One half of the skin over a surgical arm's upper arm is needed, 50 a year. The datum is the centre of its roll joint, with X along the arm and the halves meeting on the middle plane. The end there is a ball that turns in a socket of 70.5 mm radius, round a 60 mm neck. The frame's side face is 32.5 mm off the plane, with M4 threads at (112, 35) and (273, 12). Those screws also hold a bulged outer cover, under which wiring and motor backs stand out past this skin. The neighbouring link is 72 mm wide. The elbow's own casing begins at a line from (213, 64) to (350, 119). A push button with a 16 mm body and 24 mm bezel sits in the upper edge at X = 181, 18 mm off the plane. No piece may exceed 380 × 380 × 280 mm.

The skin carries only its own weight and a thumb on the button, but its shape is free-form and the number is small. It is printed in PA12 with 3 mm walls and painted.

Its side lies 36 mm off the plane, flush with the neighbouring link. The ball end has a radius of 69 mm, 1.5 mm clear of the socket, and a 63 mm hole for the neck.

A large window in the side lets wiring and motors through. Two 15 mm wide tabs reach into it to the M4 threads, and the outer cover's screws clamp them, so the casing needs no visible screws of its own. The bezel sits in a recess with 3 mm of wall behind it for the nut.

Flat, the piece is about 420 mm long. Turned by 48° it takes about 370 × 330 mm, which fits. At the elbow line it stops 0.15 mm short.

The part in CadQuery (millimetres):

```python
"""Far upper casing."""

import math
import cadquery as cq

ELBOW = (247, 183)  # the elbow's axis, from the roll joint's centre
WALL = 3
LINK_W = 36
LINK_EDGE = 4
BALL_R = 69
TONGUE_R = 54
UPPER_OUTLINE = [(-80, -45, 12), (50, 82, 150), (152, 202, 270), (294, 43, 67), (350, 128, -30), (*ELBOW, TONGUE_R), (213, 66, -10), (-80, 46, 12)]
COVER_FOOT = [(2, -1, 56), (42, -6, 60), (242, 3, 52)]  # far cover
NESTED = (0, 0, -48)  # the upper arm's long covers are drawn aslant, as they lie in the printer's chamber
TONGUE_SEAM = [(213, 64), (350, 119)]  # the upper casing parts between its two hollow corners to fit that chamber
COVER_SCREWS = [(112, 35), (273, 12)]  # far side
BUTTON = dict(x=181, z=18, bezel=24, body=16, seat=55.5)
CLEAR = {2.5: 2.9, 3: 3.4, 4: 4.5, 5: 5.5, 6: 6.6}  # ISO 273
HEAVY_PLATE = 10
ROLL3_NECK = 60
UPPER_IN = 22.5


def polar(r, angle, about=(0, 0)):
    return about[0] + r * math.cos(math.radians(angle)), about[1] + r * math.sin(math.radians(angle))


def tangents(circles):
    """The straight runs of a string led anticlockwise round circles (x, y, r); it passes those with a negative radius on the inside."""
    runs = []
    for (x, y, r), (u, v, q) in zip(circles, [*circles[1:], circles[0]]):
        side = math.degrees(math.atan2(v - y, u - x) - math.acos((r - q) / math.hypot(u - x, v - y)))
        runs.append((polar(r, side, (x, y)), polar(q, side, (u, v)), side))
    return runs


def outline(circles, inset=0, z=0):
    """A closed wire of lines and arcs round circles, at height z."""
    circles = [(x, y, r - inset) for x, y, r in circles]
    runs = tangents(circles)
    wire = cq.Workplane("XY", origin=(0, 0, z)).moveTo(*runs[-1][1])
    for (x, y, r), (_, _, before), (leave, end, after) in zip(circles, [runs[-1], *runs], runs):
        turn = (after - before) % 360 if r > 0 else -((before - after) % 360)
        wire = wire.threePointArc(polar(r, before + turn / 2, (x, y)), leave).lineTo(*end)
    return wire.close()


def upper_body(wall=0):
    r = BALL_R - wall
    bottom = -1 if wall else 0
    body = outline(UPPER_OUTLINE, wall, bottom).extrude(LINK_W - wall - bottom)
    if not wall:
        body = body.faces(">Z").edges().fillet(LINK_EDGE - 1.5)
    start = polar(r, -110)
    around_ball = (
        cq.Workplane("XZ")
        .moveTo(-r, 0)
        .lineTo(-120, 0)
        .lineTo(-120, -120)
        .lineTo(*polar(80, -20, start))
        .lineTo(*start)
        .threePointArc(polar(r, -145), (-r, 0))
        .close()
        .revolve(360, (0, 0, 0), (1, 0, 0))
    )
    return body.cut(around_ball)


def tongue_side(gap):
    (x0, y0), (x1, y1) = TONGUE_SEAM
    return [(x0, y0 + gap), (x1, y1 + gap), (x1, 260), (x0 - 50, 260), (x0 - 50, y0 + 30)]


frame = UPPER_IN + HEAVY_PLATE
window = outline(COVER_FOOT, WALL - 1.5, frame).extrude(LINK_W - frame)
for spot, way in zip(COVER_SCREWS, (90, 0)):  # tabs that the curved cover's screws clamp
    tab = (
        cq.Workplane("XY", origin=(*polar(30, way, spot), frame))
        .slot2D(60 + 15, 15, way)
        .extrude(LINK_W - frame)
    )
    window = window.cut(tab)

part = upper_body().cut(upper_body(WALL)).cut(window)
part = part.cut(
    cq.Workplane("XY", origin=(0, 0, -1)).polyline(tongue_side(-0.15)).close().extrude(LINK_W + 2)
)

# cover screws
part = part.union(
    cq.Workplane("XY", origin=(0, 0, frame)).pushPoints(COVER_SCREWS).circle(10 / 2).extrude(LINK_W - WALL - frame)
)
part = part.cut(
    cq.Workplane("XY", origin=(0, 0, LINK_W)).pushPoints(COVER_SCREWS).circle(CLEAR[4] / 2).extrude(-5)
)

# roll joint's neck
part = part.cut(cq.Workplane("YZ", origin=(-40, 0, 0)).circle((ROLL3_NECK + 3) / 2).extrude(-40))

# button
x, z, seat = BUTTON["x"], BUTTON["z"], BUTTON["seat"]
part = part.union(
    cq.Workplane("XZ", origin=(x, seat - 1, z)).circle(BUTTON["bezel"] / 2).extrude(WALL - 1)
)
for d, depth in ((BUTTON["body"] + 0.4, 10), (BUTTON["bezel"] + 0.6, 4)):
    part = part.cut(cq.Workplane("XZ", origin=(x, seat + 4, z)).circle(d / 2).extrude(depth))

result = part.rotate((0, 0, 0), (0, 0, 1), NESTED[2])
```
